This part moves the water through a pool cleaner. It sits on the pump motor's shaft, upright in a duct. Heights are from the place where the shaft's two flats begin.

- Deliver about 13 m³/h upward at 2,800 rpm against the low resistance of a mesh filter, with no more than 0.12 N m.
- The shaft is 8 mm with two flats 6 mm apart, up to 12 mm height. An M5 thread follows, 12 mm long, for a locking nut.
- The duct's bore is 67 mm and straight from 3 to 14.5 mm, with a bell mouth below it.
- A fixed boss ends 1.5 mm below the start of the flats.
- The water is chlorinated and carries fine sand.
- It runs for hours at a time, always the same way: counterclockwise, seen from above.
- 200,000 a year.

Much flow at little pressure calls for an axial propeller. Its diameter is 65 mm, which leaves 1 mm to the duct for grit, swelling and run-out. With a hub of 14 mm the open ring is about 3,370 mm². A pitch of 31 mm at 2,800 rpm would move 17.5 m³/h without slip, which leaves about a quarter for slip at 13 m³/h. The torque at that pitch is estimated at 0.11 N m, close to the limit, so it needs a test.

Each blade is lofted through three sections, at the radii 5, 15 and 34 mm, with half rises of 3.2, 2.4 and 2.1 mm. Measured round the axis from nose to tail, its pitch is 30 to 32 mm from hub to tip. Two sections with half rises of 4.2 and 2.3 mm would be too steep: 37 mm at the tip, 45 mm near half radius and about 41 mm on average. For the same thrust the torque grows with the pitch, so it would come to at least 0.11 x 41 / 31 = 0.145 N m, a fifth over the limit. At 2,800 rpm it would be higher still, since steeper blades also move more water, which takes more thrust. The middle section is needed even with the lower rises: a straight loft from root to tip would still reach 36 mm near half radius.

Four blades twist from steep at the hub to flat at the tip. They have round noses and thin 0.6 mm tails. Glass-filled nylon is strong and tough enough for thin blades in sandy water.

The hub is 16 mm high. Its flatted bore is 12 mm deep, and the last 4 mm form a floor that the nut clamps on the shaft's step. It is injection moulded, and the parting winds up through each blade, so no slides are needed.

CAD program (CadQuery, mm):

```python
"""Impeller."""

import math
import cadquery as cq

DRAFT = math.tan(math.radians(0.7))
FIT_L = 7.5
DUCT_R = 33.5
TIP_GAP = 1
HUB_D = 14
HUB_H = 16
HUB_BORE_H = 12
BLADES = 4
BLADE = [(5, 4, 3.2, 3.2), (15, 8.1, 2.4, 2.7), (34, 16, 2.1, 1.7)]  # root, middle and tip: radius, half chord, half rise, thickness; the middle one keeps the pitch near 31 mm, for some 13 m3/h at 2800 rpm and 0.11 N m
BLADE_TAIL, BLADE_Z = 0.6, 8
SHAFT_D = 8
PUMP_FLATS = 6


def flatted_bore(mouth, floor, flats):
    """A slip fit on both flats, with draft toward its mouth and a lead-in."""
    def section(z, play):
        r, x = (SHAFT_D + play) / 2, (flats + play) / 2
        y = math.sqrt(r**2 - x**2)
        return (
            cq.Workplane("XY", origin=(0, 0, z))
            .moveTo(x, -y)
            .lineTo(x, y)
            .threePointArc((0, r), (-x, y))
            .lineTo(-x, -y)
            .threePointArc((0, -r), (x, -y))
            .close()
            .val()
        )

    lead, land = mouth + 0.4, floor - FIT_L
    sections = [
        section(mouth, 0.9),
        section(lead, 0.05 + 2 * DRAFT * (land - lead)),
        section(land, 0.05),
        section(floor, 0.05),
    ]
    return cq.Workplane(obj=cq.Solid.makeLoft(sections, True))


def foil(radius, chord, rise, thickness):
    """A round nose at +y, and a thin tail."""
    bulge, tail = thickness * 2 / 3, BLADE_TAIL / 2
    return (
        cq.Workplane("YZ", origin=(radius, 0, BLADE_Z))
        .moveTo(chord, -rise)
        .bezier([(chord, -bulge - rise), (chord / 5, -bulge - rise / 5), (-chord, rise - tail)], includeCurrent=True)
        .lineTo(-chord, rise + tail)
        .bezier([(chord / 5, bulge - rise / 5), (chord, bulge - rise), (chord, -rise)], includeCurrent=True)
        .close()
        .val()
    )


# Lofted from root to tip
vane = cq.Workplane(obj=cq.Solid.makeLoft([foil(*sizes) for sizes in BLADE], True))
vane = vane.intersect(cq.Workplane("XY", origin=(0, 0, -5)).circle(DUCT_R - TIP_GAP).extrude(35))

impeller = (
    cq.Workplane("XZ")
    .polyline([
        (0, 0),
        (HUB_D / 2 - 0.6, 0),
        (HUB_D / 2, HUB_H / 4),
        (HUB_D / 2, HUB_H * 3 / 4),
        (HUB_D / 2 - 0.4, HUB_H),
        (0, HUB_H),
    ])
    .close()
    .revolve(360, (0, 0, 0), (0, 1, 0))
)
for k in range(BLADES):
    impeller = impeller.union(vane.rotate((0, 0, 0), (0, 0, 1), k * 360 / BLADES))

impeller = impeller.cut(flatted_bore(0, HUB_BORE_H, PUMP_FLATS))
impeller = impeller.cut(cq.Workplane("XY").circle(5.2 / 2).extrude(HUB_H))

result = impeller
```
